- A guard at the back of a machine. The tail of a moving arm comes out through the rear wall at 500 mm/s, with up to 2,150 N behind it.
- Datum: outer face of the rear wall y = 0, machine middle x = 0, floor z = 0.
- The wall's opening is 890 x 258, centred at z 974. Behind it the tail sweeps x −360 to 290, z 925 to 1,080, out to y 291.
- The wall is thin sheet and ends at x ±515. Posts behind it have M5 threads at x ±500, z 780 and 1,120.
- Two sheet lids will be welded over the top and bottom.
- Fitters watch and reach the motor from behind. A clear pane, 930 x 360, is screwed on there, with nuts in this part at x ±140 and ±420, z 785 and 1,115.

The posts are the only firm hold, since the wall is thin, and they set the shape. The hood runs from z 760 to 1,140 so that its flanges reach both pairs of threads with 20 mm of edge. Each flange turns outward to x 515, level with the wall's own edge.

The depth is 310 mm. Inside the back sheet that leaves about 18 mm behind the motor at its stop. The width of 940 mm spans the whole opening.

I fold it from one sheet of DC01, 1.2 mm thick, with four upright bends: back, two sides, two flanges. The top and bottom stay open until the lids are welded on and make it a stiff box.

The back has a window of 900 x 300 mm, wide enough to lift a motor through once the pane is off. Eight 5.4 mm holes take pressed-in nuts. The flanges' outer, top and bottom edges are ground to a 0.3 mm break, because people brush past them. At top and bottom the break ends at the bend, where the lids' seams begin. The window's rim has the same break on both faces: fitters reach in over it, and left as cut it would be sharp under their arms. The hood is powder coated once the lids are welded on.

CAD program (FreeCAD, mm):

```python
"""Tail hood."""

import math
import FreeCAD as App
import Part
from FreeCAD import Vector

SIDES = (-1, 1)
BACK = Vector(0, 1, 0)
FRONT = Vector(0, -1, 0)
CLINCH_HOLE = 5.4
FRAME_HOLE = 6.6
THIN = 1.2
EDGE_BREAK = 0.3  # ground on the free edges of each flange, and on both faces of the window's rim
WIDTH = 1050
TUBE = 50
HALF = WIDTH / 2
LEG_X = (WIDTH - TUBE) / 2
POST_HOLES = (780, 1120)
COVER_MARGIN, COVER_R = 10, 4
HOOD_W = 940
HOOD_D = 310
HOOD_Z = (760, 1140)
HOOD_WINDOW = (900, 300)
PANE_HOLES = (280, 330)


def both(size, at=0):
    return at - size / 2, at + size / 2


def mean(pair):
    return sum(pair) / 2


def drill(shape, points, way, d, depth):
    return shape.cut([Part.makeCylinder(d / 2, depth, p, way) for p in points])


def flange(start, end, out, toward, length, t):
    """A square bend and its leg. start to end is the outer corner line; the sheet runs up to it along out, and the leg, length long outside, points toward."""
    def at(x, y):
        return start + out * x + toward * y

    def bend(r):
        k = r * math.sqrt(0.5)
        return Part.Arc(at(-2 * t, 2 * t - r), at(-2 * t + k, 2 * t - k), at(-2 * t + r, 2 * t)).toShape()

    section = Part.Wire([
        bend(2 * t),
        Part.makeLine(at(0, 2 * t), at(0, length)),
        Part.makeLine(at(0, length), at(-t, length)),
        Part.makeLine(at(-t, length), at(-t, 2 * t)),
        bend(t),
        Part.makeLine(at(-2 * t, t), at(-2 * t, 0)),
    ])
    return Part.Face(section).extrude(end - start)


HOOD_SCREWS = [(s * LEG_X, z) for s in SIDES for z in POST_HOLES]
PANE_SCREWS = [((k - 1.5) * PANE_HOLES[0], z) for k in range(4) for z in both(PANE_HOLES[1], mean(HOOD_Z))]


def make_tail_hood(ground=True):
    """With its lids and pane it shuts in all that the ram's tail sweeps behind the rear wall."""
    half, bend, (low, high) = HOOD_W / 2, 2 * THIN, HOOD_Z
    inside = HOOD_D - THIN
    middle = mean(HOOD_Z)
    w, h = HOOD_WINDOW

    sheet = Part.makeBox(HOOD_W - 2 * bend, THIN, high - low, Vector(bend - half, inside, low))
    window = Part.makeBox(w, THIN, h, Vector(-w / 2, inside, middle - h / 2))
    corners = [e for e in window.Edges if abs(e.CenterOfMass.y - (inside + THIN / 2)) < 0.01
               and abs(abs(e.CenterOfMass.x) - w / 2) < 0.01
               and abs(abs(e.CenterOfMass.z - middle) - h / 2) < 0.01]
    sheet = sheet.cut(window.makeFillet(COVER_R, corners))
    sheet = drill(sheet, [Vector(x, inside, z) for x, z in PANE_SCREWS], BACK, CLINCH_HOLE, THIN)

    flanges = []
    for s in SIDES:
        inner = s * (half - THIN)
        side = Vector(s, 0, 0)
        flanges.append(flange(Vector(s * half, HOOD_D, low), Vector(s * half, HOOD_D, high), side, FRONT, HOOD_D - bend, THIN))
        flanges.append(flange(Vector(inner, 0, low), Vector(inner, 0, high), FRONT, side, HALF - COVER_MARGIN - abs(inner), THIN))
    hood = sheet.multiFuse(flanges).removeSplitter()
    hood = drill(hood, [Vector(x, 0, z) for x, z in HOOD_SCREWS], BACK, FRAME_HOLE, THIN)

    if ground:
        rim, tips = [], []
        for edge in hood.Edges:
            c = edge.CenterOfMass
            on_face = min(abs(c.y - inside), abs(c.y - HOOD_D)) < 0.01
            if on_face and abs(c.x) < w / 2 + 0.01 and abs(c.z - middle) < h / 2 + 0.01:
                rim.append(edge)
            elif abs(abs(c.x) - (HALF - COVER_MARGIN)) < 0.01 and abs(c.y - THIN) < 0.01:
                tips.append(edge)
        hood = hood.makeChamfer(EDGE_BREAK, rim + tips)

        breaks = []
        for s in SIDES:  # the flanges' top and bottom edges; a chamfer would run on round the bends, into the lids' seams
            x = s * (half + THIN)
            for z in HOOD_Z:
                diamond = Part.makePolygon([
                    Vector(x, THIN + EDGE_BREAK, z),
                    Vector(x, THIN, z + EDGE_BREAK),
                    Vector(x, THIN - EDGE_BREAK, z),
                    Vector(x, THIN, z - EDGE_BREAK),
                    Vector(x, THIN + EDGE_BREAK, z),
                ])
                breaks.append(Part.Face(diamond).extrude(Vector(s * (HALF - half), 0, 0)))
        hood = hood.cut(breaks)
    return hood


result = make_tail_hood()
Part.show(result)
```
